Please close the arm sensor's case with a cover that also holds its board down. The sensor belongs to a force-feedback glove and reads the arm's direction, so the board must not shift. Build rate is 80 a year.

Take heights from the case's underside. The case is 34 × 37 mm outside, with 3 mm corners and 1.6 mm walls, and ends at 12.4. The board's top is at 8.8, and its plug reaches 12.3. Two pan-head screws, 1.7 × 8 with heads 3.2 × 1.4, pass the board at (0, 9.5) and (−3, −9.5) from the middle. Their points must stop at 3.4, above the strap. At the middle of the +x wall a 2.4 mm lead leaves at height 11, with a tie just inside the wall that reaches 13.0. A label film, 28 × 29 mm, goes on top and should hide the screws. It is worn, so no sharp edges.

If the cover landed on the case's rim first, the board could rattle. So two posts of 5.8 mm reach down to the board at 8.8, and the plate stays 0.2 mm above the rim. The screws then clamp post, board and case boss in one stack.

The strap fixes the screws' depth: points at 3.4 put the heads' seats at 11.4. That leaves 2.6 mm of post under each head and sinks it well below the top at 14.4, so the film lies flat over both holes and peels off for repair.

The plate is 1.8 mm thick with a 0.8 mm chamfer round the top. A lip 1.4 mm deep locates it inside the walls with 0.3 mm of room, and is left out at the lead. A pocket above the tie goes up to 13.3 and clears it by 0.3 mm. It is PA12 from the powder printer, outside down, as 80 a year don't pay for a mould.

The model, in FreeCAD:

```python
"""Tracker lid. Its posts clamp the board; the screws lie under the face, which peels off."""

import FreeCAD as App
import Part
from FreeCAD import Vector

Z = Vector(0, 0, 1)
CLEAR = 2.0
SPOT = 3.7
PLAY, LEAD = 0.2, 0.3
LEAD_D = 2.4
ZIP_T = 0.8
TIE_HEAD = 3
CASE_L = 34
CASE_W = 37
CASE_H = 12.4
CASE_WALL = 1.6
CASE_LID = 2
TRACKER_BOARD_T = 1
TRACKER_BOARD_Z = 7.8
TRACKER_SCREWS = [(0, 9.5), (-3, -9.5)]
TRACKER_EXIT = Vector(CASE_L / 2 - CASE_WALL, 0, 11)  # where the lead passes the wall


def rod(at, along, d, length):
    return Part.makeCylinder(d / 2, length, Vector(*at), along)


def block(x0, x1, y0, y1, z0, z1):
    return Part.makeBox(x1 - x0, y1 - y0, z1 - z0, Vector(x0, y0, z0))


def rounded_block(length, width, radius, z0, z1):
    box = block(-length / 2, length / 2, -width / 2, width / 2, z0, z1)
    uprights = [e for e in box.Edges if e.BoundBox.ZLength > (z1 - z0) / 2]
    return box.makeFillet(radius, uprights)


TRACKER_SEAT = 11.4  # under the heads of the lid's screws

top = TRACKER_BOARD_Z + TRACKER_BOARD_T
under = CASE_H + PLAY
face = CASE_H + CASE_LID

lid = rounded_block(CASE_L, CASE_W, 3, under, face)
lid = lid.makeChamfer(0.8, [e for e in lid.Edges if e.CenterOfMass.z > face - 0.01])

rim = rounded_block(CASE_L - 2 * CASE_WALL - 2 * LEAD, CASE_W - 2 * CASE_WALL - 2 * LEAD, 1.2, under - 1.4, under)
inner_l = CASE_L - 2 * CASE_WALL - 2.6
inner_w = CASE_W - 2 * CASE_WALL - 2.6
rim = rim.cut(block(-inner_l / 2, inner_l / 2, -inner_w / 2, inner_w / 2, under - 2.4, under + 1))
rim = rim.cut(block(CASE_L / 2 - 4, CASE_L / 2 + 4, -4.5, 4.5, under - 2.4, under + 1))
lid = lid.fuse(rim).removeSplitter()

tie = block(-TIE_HEAD - 1, 0, -3, 3, 0, LEAD_D / 2 + ZIP_T + LEAD)
lid = lid.cut(tie.translated(TRACKER_EXIT))  # room for the lead's tie

for x, y in TRACKER_SCREWS:
    lid = lid.fuse(rod((x, y, top), Z, 5.8, CASE_H + PLAY - top))
    lid = lid.cut(rod((x, y, top), Z, CLEAR, CASE_H))
    lid = lid.cut(rod((x, y, TRACKER_SEAT), Z, SPOT, CASE_H))

result = lid.removeSplitter()
Part.show(result)
```
